- Pushes three pairs of copper bridges onto the terminals of a 415 V deck, 28 mm to the right, and insulates the poles from each other (12 kV impulse).
- Positions when open, from the middle pole in the terminals' mid-plane, mm, z forward.
- Bridges: 14x7x72, upright, at x -93.5, -28.5, 36.5; inner faces at z ±1.8, lifting to ±2.5; 3.2 blind hole in the middle. Behind each a leaf 4.2 high, 60 N closed.
- Case rails: z 16.1 and -20.1. Partition passages: 32.3 wide, 13 long.
- Buffers: faces at x -104 and 99.
- Cam slide: 3 thick, front at z -65.4, drives at x -50 by a window 22.1 long and 13.4 high, through a case slot 13.7 high. The slot runs from x -69.3 to -2.7, in a floor whose front is at z -34.5.
- Worst pull, welded contact: 45 N m of hand torque / 31.6 mm per radian = 1.4 kN.
- Opening spring: bore 10, starts at x 8, z -26.3.
- Yearly need: 16,000.

One moulding carries all six bridges, so the three poles move together. It must insulate beside arcs and stay stiff when hot, hence BMC, compression moulded. The mould parts in the horizontal middle plane, where the cores of the bridge windows meet, so the windows need no slides.

The body is 175 mm long: 203 mm between the buffers less the 28 mm stroke. Pips 3 mm across locate bridges and leaves.

The slide pulls about 47 mm behind the body, so 1.4 kN puts 66 N m on the root of the arm. The arm is 34 x 12 mm, and the wall it grows from is 7 mm thick, against 3 mm in front of the windows. Its root has a radius of 14 mm on the side that this pull stretches and 5 mm on the other.

Between the poles, pockets 13 mm deep in both sides keep the walls thin, so that they cure evenly, and save weight. They do not lengthen the surface path: it runs straight past them, in front and behind, about 50 mm from window to window. That is ample, as a 12 kV impulse asks for 14 mm. The pockets are 8.5 mm long, shorter than the 13 mm passages, so arc gas cannot get by through them.

The part in build123d (millimetres):

```python
"""Contact carrier. Parted at y = 0; each pole has two windows with a web between them."""

import math
from build123d import *

DRAFT = 0.5
SIDES = (1, -1)
DECK_OFFSET = 68.5  # from the plane between the decks
POLE_PITCH = 65
POLES = (-POLE_PITCH, 0, POLE_PITCH)
ROOM_LEFT, ROOM_RIGHT = -110, 105
TERMINAL_WIDE = 45
TERMINAL_THICK = 5
TONGUE_WIDE = 36
TONGUE_EDGE = TERMINAL_WIDE / 2 - TONGUE_WIDE
BRIDGE_WIDE = 14
BRIDGE_THICK = 7
OPEN_GAP, STROKE, WIPE_LIFT = 8, 28, 0.7
BRIDGE_X = TONGUE_EDGE - OPEN_GAP - BRIDGE_WIDE / 2
BRIDGE_REST = TERMINAL_THICK / 2 - WIPE_LIFT
LEAF_THICK = 0.6
LEAF_BOW = 3.6
PIP = 3
PIP_HIGH = 1.5
CARRIER_HALF = 16
CARRIER_FRONT = 16
CARRIER_BACK = -20
WINDOW_ROOT = 0.7  # the corners of the bridges' windows
POCKETS, POCKET_PITCH, POCKET_LONG, POCKET_HALF, POCKET_FLOOR = 4, 11.7, 8.5, 11, 3  # in the carrier, between two poles
BUFFER_THICK = 6
BUFFERS_X = (ROOM_LEFT, ROOM_RIGHT - BUFFER_THICK)
ARM_X, ARM_WIDE, ARM_THICK, TENON_WIDE = -50, 34, 12, 22  # bears 1.4 kN, the hand's pull on a welded contact
ARM_HAUNCH, ARM_ROOT = 14, 5  # its root radii, on the side that this pull stretches and on the other
OPENING_X, OPENING_Z, OPENING_PILOT, OPENING_LUG = (8, 62), CARRIER_BACK - 6.3, 22, 5
OPENING_SPRING = {"wire": 1, "outer": 12, "active_coils": 18, "free_length": 84, "fitted_length": OPENING_X[1] - OPENING_X[0]}
SLIDE_THICK = 3
SLIDE_GAP = 0.1


def row(count, pitch):
    return [(k - (count - 1) / 2) * pitch for k in range(count)]


CUT = Mode.SUBTRACT
UPWARD = Plane(origin=(0, 0, 0), x_dir=(0, 0, 1), z_dir=(0, 1, 0))  # sketch in z and x, grow along y
LEFTWARD = Plane(origin=(0, 0, 0), x_dir=(0, 0, 1), z_dir=(-1, 0, 0))  # sketch in z and y, grow along -x


def rise(sketch, start, end, draft=0, mode=Mode.ADD, plane=Plane.XY, blend=0):
    solid = extrude(sketch, abs(end - start), dir=(0, 0, 1), mode=Mode.PRIVATE)
    if draft:
        solid = solid.solid().draft(solid.faces().filter_by(Plane.XY, reverse=True), Plane.XY, draft)
    if blend:
        solid = solid.solid().fillet(blend, solid.edges().group_by(Axis.Z)[-1])
    add(plane.offset(start).location * (solid if end > start else solid.mirror(Plane.XY)), mode=mode)


def oblong(x0, x1, y0, y1, radius=0):
    with BuildSketch() as sketch:
        with Locations(((x0 + x1) / 2, (y0 + y1) / 2)):
            Rectangle(abs(x1 - x0), abs(y1 - y0))
        if radius:
            fillet(sketch.vertices(), radius)
    return sketch.sketch


def outline(corners, radius=0):
    """A polygon; a third number on a corner is its own radius."""
    with BuildSketch() as sketch:
        with BuildLine():
            Polyline([corner[:2] for corner in corners], close=True)
        make_face()
        for x, y, *own in corners:
            if size := own[0] if own else radius:
                fillet(sketch.vertices().sort_by_distance((x, y, 0))[0], size)
    return sketch.sketch


def block(x0, x1, y0, y1, start, end, radius=0, draft=0, mode=Mode.ADD, plane=Plane.XY, blend=0):
    rise(oblong(x0, x1, y0, y1, radius), start, end, draft, mode, plane, blend)


def posts(places, diameter, start, end, draft=0, mode=Mode.ADD, plane=Plane.XY, blend=0):
    long, standing = abs(end - start), (Align.CENTER, Align.CENTER, Align.MIN)
    with BuildPart(mode=Mode.PRIVATE) as post:
        if draft:
            Cone(diameter / 2, diameter / 2 - long * math.tan(math.radians(draft)), long, align=standing)
        else:
            Cylinder(diameter / 2, long, align=standing)
        if blend:
            fillet(post.edges().sort_by(Axis.Z)[-1], blend)
    add([plane.location * Pos(x, y, start) * Rot(0 if end > start else 180, 0, 0) * post.solid() for x, y in places], mode=mode)


left, right, shoulder = BUFFERS_X[0] + BUFFER_THICK, BUFFERS_X[1] - STROKE, SLIDE_GAP + SLIDE_THICK - DECK_OFFSET
roof = BRIDGE_REST + BRIDGE_THICK + LEAF_BOW + LEAF_THICK
foot = [(shoulder, ARM_WIDE / 2), (shoulder, TENON_WIDE / 2), (shoulder - SLIDE_THICK + 0.1, TENON_WIDE / 2)]
arm = [(CARRIER_BACK, ARM_X + ARM_WIDE / 2, ARM_HAUNCH), *[(z, ARM_X + u) for z, u in foot], *[(z, ARM_X - u) for z, u in foot[::-1]], (CARRIER_BACK, ARM_X - ARM_WIDE / 2, ARM_ROOT)]
seat, tip = OPENING_X[0], OPENING_Z - OPENING_SPRING["outer"] / 2
lug = [(CARRIER_BACK, seat), (tip, seat), (tip, seat - OPENING_LUG), (CARRIER_BACK, seat - OPENING_LUG, OPENING_LUG)]
side = [(CARRIER_FRONT, left), (CARRIER_FRONT, right), (CARRIER_BACK, right), *lug, *arm, (CARRIER_BACK, left)]
with BuildPart() as carrier:
    block(CARRIER_BACK, CARRIER_FRONT, left, right, 0, CARRIER_HALF, draft=DRAFT, plane=UPWARD)
    rise(outline(side), 0, ARM_THICK / 2, DRAFT, plane=UPWARD)
    for x in POLES:
        middle, half = x + BRIDGE_X, BRIDGE_WIDE / 2 + 0.25
        lean = CARRIER_HALF * math.tan(math.radians(DRAFT))
        for s in SIDES:
            block(s * (BRIDGE_REST - lean), s * (roof + lean), middle - half, middle + half, CARRIER_HALF, 0, WINDOW_ROOT, DRAFT, CUT, UPWARD)
    for middle in [x + BRIDGE_X + POLE_PITCH / 2 + u for x in POLES for u in row(POCKETS, POCKET_PITCH)][:-2]:  # pockets keep the walls thin and save weight
        block(-POCKET_HALF, POCKET_HALF, middle - POCKET_LONG / 2, middle + POCKET_LONG / 2, CARRIER_HALF, POCKET_FLOOR, 2, DRAFT, CUT, UPWARD, 1)
    mirror(about=Plane.XZ)
    posts([(OPENING_Z, 0)], 9.4, 1 - OPENING_X[0], -OPENING_PILOT - OPENING_X[0], plane=LEFTWARD)  # pilot of the opening spring
    pips = [(x + BRIDGE_X, 0) for x in POLES]
    for s in SIDES:
        posts(pips, PIP, 0, s * (BRIDGE_REST + PIP_HIGH))
        posts(pips, PIP, s * (roof + 1), s * (roof - 1.2))

result = carrier.part
```
